The last wheel on a robot's right track is larger and sits further back than the others. Design its swing arm. Sizes are from the pivot's axis with the arm at rest, and from the middle of the track's bay, y positive outward.

- Wheel: 17.5 mm across, axle 18.2 mm behind and 10 mm below the pivot. Its discs lie beyond y ±6.5 on a 6.2 mm hub; its bushes end at y ±16.55.
- The axle, 2 x 43 mm, enters from the hull side, with a groove at y -21.7. Room there reaches y -27.
- The 4 mm pivot also carries an opposed arm, with knuckles at y -20.7 to -11.9 and 4 to 11.6. Walls are at y ±21.
- Stops near both walls meet faces 3.3 mm either side of a line falling 37° from the pivot, up to 8.8 mm along it. Travel is 20°.
- Two 5.5 mm springs push on it: one level, 10 mm behind and 6.6 mm above; one upright, its foot 16.5 mm behind and 3.5 mm below.
- Kerb load 31 N. Make 100 a year.

A straight arm can't serve both the stops and this wheel. The stops want faces on a line 37° down, while the axle lies only about 29° down. So the fork's legs start straight, 6.6 mm high, and crank up near their ends to an axle eye 3 mm above that line.

The two springs share one block, 8.4 mm wide, which stands between the wheel's discs. Its front face has a pocket for the level spring. A ledge runs back over the hub with a pocket for the upright one, and passes the hub by about 0.9 mm.

At full lift the kerb load bends the 4 mm legs at about 6.5 MPa just past the stops. PETG takes that, printed solid and lying down so the layers follow the legs. The knuckles fit between the opposed arm's and are reamed to 4.1 mm. The axle's hole is blind outside; on the hull side a screw from below locks its groove.

The part in CadQuery (millimetres):

```python
"""Right tail arm. The origin is on the pivot's axis, in the middle of the bay; the line that falls 37 degrees at rest is drawn level, along +x."""

import math
import cadquery as cq

PILOT = 1.6  # for 2 mm tapping screws
GAP = 0.3  # between printed pieces that move
LEAD_IN = 0.3
BAY = 42  # between side plate and skirt: 1 each side of the track, which its horns keep within 0.75
LINK_IN = 1.6
GROUSER = 3.2
PIN_Z = GROUSER
BOGIE_X, BOGIE_STEP, PIVOT_D = -53.5, 52.5, 4
BOGIE_XS = [BOGIE_X + k * BOGIE_STEP for k in range(3)]
ARM = 18.2
ARM_ANGLE = 37
ARM_H, LEG_T = 6.6, 4
ARM_HALF = BAY / 2 - GAP
LEG_IN = ARM_HALF - LEG_T
KNUCKLE_IN, KNUCKLE_OUT, KNUCKLE_BORE = 4, 11.6, PIVOT_D + 0.1
BRIDGE_FROM, BRIDGE_TO = 3.7, 9.5
BLOCK_W, BLOCK_FACE, BLOCK_TOP, BLOCK_BACK = 8.4, 8.5, 10.6, 14
WHEEL_R = 7.75
TAIL_WHEEL_R = 8.75
AXLE_D = 2
AXLE_L = 43
LOCK_Y, LOCK_BOSS_W, LOCK_BOSS_END = 21.7, 4.4, 24
AXLE_END = LOCK_BOSS_END - 0.2  # from the middle of the fork to the open end
TAIL_REACH = 18.2
WHEEL_Z, TAIL_WHEEL_Z = PIN_Z + LINK_IN + WHEEL_R, PIN_Z + LINK_IN + TAIL_WHEEL_R
PIVOT_Z = WHEEL_Z + ARM * math.sin(math.radians(ARM_ANGLE))
SPRING_FITTED = 20
SPRING_RISE, SPRING_SEAT_D, SPRING_SEAT = 6.6, 6.2, 1.5
TAIL_SPRING_X, TAIL_SPRING_Z = 68, 20


def polar(centre, radius, angle):
    return centre[0] + radius * math.cos(math.radians(angle)), centre[1] + radius * math.sin(math.radians(angle))


def heading(a, b):
    return math.degrees(math.atan2(b[1] - a[1], b[0] - a[0]))


def hung(x, z):
    """A point beside the pivot of an arm as it hangs, in the arm's own frame."""
    return polar((0, 0), math.hypot(x, z), heading((0, 0), (x, z)) + ARM_ANGLE)


TAIL_AXLE = hung(TAIL_REACH, TAIL_WHEEL_Z - PIVOT_Z)


def side_plane(y):
    """The plane of the side view at y: its coordinates are x and z."""
    return cq.Workplane("XZ", origin=(0, y, 0))


def rod(place, diameter, y0, y1, lead_in):
    """A cylinder along y, as a hole; a lead-in widens the end at y0."""
    x, z = place
    r = diameter / 2
    way = math.copysign(1, y1 - y0)
    return (
        cq.Workplane("XY", origin=(x, 0, z))
        .polyline([(0, y0), (r + lead_in, y0), (r, y0 + way * lead_in), (r, y1), (0, y1)])
        .close()
        .revolve(360, (0, 0), (0, 1))
    )


half = ARM_H / 2
axle = TAIL_AXLE

# legs, cranked up to the larger wheel
heel = axle[0] - 2
leg = (
    side_plane(LEG_IN)
    .polyline([(BRIDGE_FROM, -half), (heel, -half), polar(axle, 3.8, ARM_ANGLE - 90), axle, (heel - 2, half), (BRIDGE_FROM, half)])
    .close()
    .extrude(-LEG_T)
    .union(side_plane(LEG_IN).moveTo(*axle).circle(3.8).extrude(-LEG_T))
)
bridge = cq.Workplane("XY").box(BRIDGE_TO - BRIDGE_FROM, 2 * ARM_HALF, ARM_H).translate(((BRIDGE_FROM + BRIDGE_TO) / 2, 0, 0))
arm = bridge.union(leg).union(leg.mirror("XZ"))

for y0, y1 in ((KNUCKLE_OUT + GAP, ARM_HALF), (-KNUCKLE_OUT, -KNUCKLE_IN)):  # knuckles that interleave with the other arm's
    knuckle = (
        side_plane(y0)
        .moveTo(BRIDGE_FROM, -half)
        .lineTo(0, -half)
        .threePointArc((-half, 0), (0, half))
        .lineTo(BRIDGE_FROM, half)
        .close()
        .extrude(y0 - y1)
    )
    arm = arm.union(knuckle)
    for mouth, end in ((y0, y1), (y1, y0)):
        arm = arm.cut(rod((0, 0), KNUCKLE_BORE, mouth, end, LEAD_IN))

# spring block
ledge = TAIL_SPRING_Z + SPRING_SEAT - PIVOT_Z
back = [hung(12.6, BLOCK_TOP), hung(12.6, ledge), hung(20.6, ledge), hung(20.6, ledge - 3.6), (BLOCK_BACK + 1, half), (BLOCK_BACK + 1, -half)]
block = (
    side_plane(0)
    .polyline([(BRIDGE_FROM, -half), (BRIDGE_FROM, half), hung(BLOCK_FACE, 2.5), hung(BLOCK_FACE, BLOCK_TOP), *back])
    .close()
    .extrude(BLOCK_W / 2, both=True)
)
arm = arm.union(block)

# spring seats
seat = cq.Workplane("YZ", origin=(SPRING_FITTED / 2, 0, SPRING_RISE)).circle(SPRING_SEAT_D / 2).extrude(-SPRING_SEAT)
tail_seat = (
    cq.Workplane("XY", origin=(TAIL_SPRING_X - BOGIE_XS[2], 0, ledge - SPRING_SEAT))
    .circle(SPRING_SEAT_D / 2)
    .extrude(SPRING_SEAT)
)
for tool in (seat, tail_seat):
    arm = arm.cut(tool.rotate((0, 0, 0), (0, 1, 0), -ARM_ANGLE))

# boss of the lock screw, which stands out toward the hull
boss_h = half + axle[1] + 2.6
boss = (
    side_plane(-LEG_IN)
    .moveTo(axle[0], -half + boss_h / 2)
    .rect(LOCK_BOSS_W, boss_h)
    .extrude(LOCK_BOSS_END - LEG_IN)
    .edges("|Y")
    .fillet(0.6)
)
arm = arm.union(boss)
arm = arm.cut(cq.Workplane("XY", origin=(axle[0], -LOCK_Y, axle[1])).circle(PILOT / 2).extrude(-(ARM_H + 1)))
arm = arm.cut(rod(axle, AXLE_D + GAP, -LOCK_BOSS_END, AXLE_L - AXLE_END + 0.2, LEAD_IN))

result = arm
```
